Several shafts in a small robot must be kept from sliding endwise. Each needs a stop that the fitter can set by hand and release again.

- Shaft: 5.96 mm, with a flat along its whole length, 2.5 mm from the centre.
- The stop runs beside a bronze flange of 11 mm diameter, which stands still, and must cover its face.
- Speed up to 1,370 rpm, indoors.
- Worst end load: 0.2 kg of shaft and roller, stopped from 1.1 m/s within 2 mm in a collision, a peak of about 120 N.
- Six a year.

A plain ring with one set screw can go anywhere along the flat and comes off again. It is turned from 6061-T6 bar, reamed to 6 mm and cross-tapped.

The outside is 14 mm, which covers the 11 mm flange and leaves 4 mm of wall for an M4 thread. The length is 7 mm, with the screw in the middle. A 5 mm set screw on the flat stands 0.5 mm proud of the ring.

Tightened to 1 N m, an M4 screw presses with about 1 / (0.2 x 0.004) = 1,250 N. At a friction of 0.15 its tip alone holds 190 N, half as much again as the collision's peak.

Chamfers of 0.3 mm at the bore let the ring slide onto the shaft.

CAD program (CadQuery, mm):

```python
"""Collar."""

import cadquery as cq

SET_SCREW = 4
BORE = 6
COLLAR_D = 14
COLLAR_L = 7
EDGE = 0.3


def set_screw_hole(z):
    return cq.Workplane("YZ", origin=(0, 0, z)).circle(SET_SCREW / 2).extrude(COLLAR_D)


result = (
    cq.Workplane("XY")
    .circle(COLLAR_D / 2)
    .circle(BORE / 2)
    .extrude(COLLAR_L)
    .edges("%CIRCLE")
    .chamfer(EDGE)
    .cut(set_screw_hole(COLLAR_L / 2))
)
```
